Design the closure for the underside of the robot's base. It keeps workshop dust out, and comes off when the waist belt is changed.

Everything is centred on the waist axis, with heights from the table top on which the base stands. The base has a round opening of 149 mm. Round it lies a recess 166.5 mm across with its floor 4.3 mm above the table and six M3 threads on a 158 mm circle, the first at 30 degrees. A rubber seal on that floor works at 0.8 mm thick, and wants even pressure between the screws.

Nothing may touch the table, or the base will rock. No load beyond the seal's. 200 a year.

Height is the whole problem. Of the 4.3 mm, the seal takes 0.8 and an M3 button head 1.65, which leaves 1.85 mm. A 1.5 mm plate fits, and the heads stay 0.35 mm off the table.

In so thin a plate I want stiffness, because it must press solid rubber over 41 mm between screws. Steel is three times as stiff as aluminium, so it is DC01 sheet, laser cut flat and painted against rust. Even so, the base's six threads are too few. The seal is a strip of solid silicone 3.7 mm wide, squeezed from 1 mm to 0.8 mm, and pushes back with some 2 N on each millimetre of rim. Under an even push of that size the plate would bow about 0.3 mm over the 79 mm between six screws, more than the whole 0.2 mm squeeze, so the seal would be pressed hard at the screws and only weakly midway. The plate therefore has twelve screws on the same circle, 30 degrees apart; that cuts the bow to about 0.04 mm, and no bends or ribs are needed. I ask the base's designer for six more M3 threads like the others, midway between them, and the seal's designer for six more eyes with 3.4 mm holes, like those at the first six screws, because the strip alone is too narrow to surround a hole.

The disc is 166 mm across, a quarter of a millimetre clear all round in the recess. Twelve 3.4 mm holes match the threads, the base's six and the six new ones, with 2.3 mm of steel outside each. Twelve screws, and the plate drops out for the belt.

The part in CadQuery (millimetres):

```python
"""Bottom plate. Its underside is z = 0 here, and lies 2 mm above the table when fitted."""

import cadquery as cq

BOTTOM_D = 166
BOTTOM_THICK = 1.5
BOTTOM_BOLTS = (158, 12, 3, 30)  # with six, the plate would bow by more than the seal's squeeze

d, count, _, start = BOTTOM_BOLTS

result = (
    cq.Workplane("XY")
    .circle(BOTTOM_D / 2)
    .polarArray(d / 2, start, 360, count)
    .circle(1.7)
    .extrude(BOTTOM_THICK)
)
```
